A tinted acrylic pane sits in the door of a laboratory instrument and needs a soft bed between it and the door.

All sizes are centred on the window, which is 430 x 135 mm with 16 mm corners. Round it the door has a rebate of 444 x 149 mm. The pane is 442 x 147 mm with 22 mm corners, 4 mm thick, and weighs 0.31 kg. A screwed frame presses it flush with the door's back, which leaves 2 mm between pane and rebate floor.

The bed must take up the errors in that gap, stop rattles and keep wiping water out. It must also hold the pane in place while the frame is fitted, and should not show in the window. The pane grows and shrinks more than the aluminium door. The bed lies on the user's side of the pane, which shields it from the chamber's UV lamp. One goes in each instrument, so 300 a year.

Foam suits a gap that varies, because it keeps pressing as the gap changes. I take 3 mm closed-cell foam for the 2 mm space, so it is squeezed by a third. Open cells would let wiping water soak through.

It is die-cut as one closed ring, with no joints at the corners for water to pass. A steel-rule die is cheap enough for 300 a year. Both faces carry adhesive, which holds the pane until the frame is screwed on. The foam can also shear a little as the acrylic grows.

The ring's outside is 442 x 147 mm, the same as the pane, so it can be lined up with the pane's edge by eye. That leaves 1 mm to the rebate's wall. The inside is 432 x 137 mm, 1 mm back from the window's edge all round, so that the squeezed foam has room to bulge before it shows. Between the two, the band is 5 mm wide.

The model, in FreeCAD:

```python
"""Window gasket, not yet squeezed. The window's centre is at x = 0, z = WINDOW_Z; the face on the rebate's floor is at y = 0."""

import FreeCAD as App
import Part
from FreeCAD import Vector

WINDOW, WINDOW_R, WINDOW_Z = (430, 135), 16, 131
PANE_LAP = 6
FOAM_T = 3
GASKET_GAP = 1


def window(grow):
    """The window's outline, grown all round, as a plate of the foam's thickness."""
    width, height = WINDOW[0] + 2 * grow, WINDOW[1] + 2 * grow
    plate = Part.makeBox(width, FOAM_T, height, Vector(-width / 2, 0, WINDOW_Z - height / 2))
    corners = [e for e in plate.Edges if e.BoundBox.YLength > FOAM_T / 2]
    return plate.makeFillet(WINDOW_R + grow, corners)


gasket = window(PANE_LAP).cut(window(GASKET_GAP))

result = gasket
Part.show(result)
```
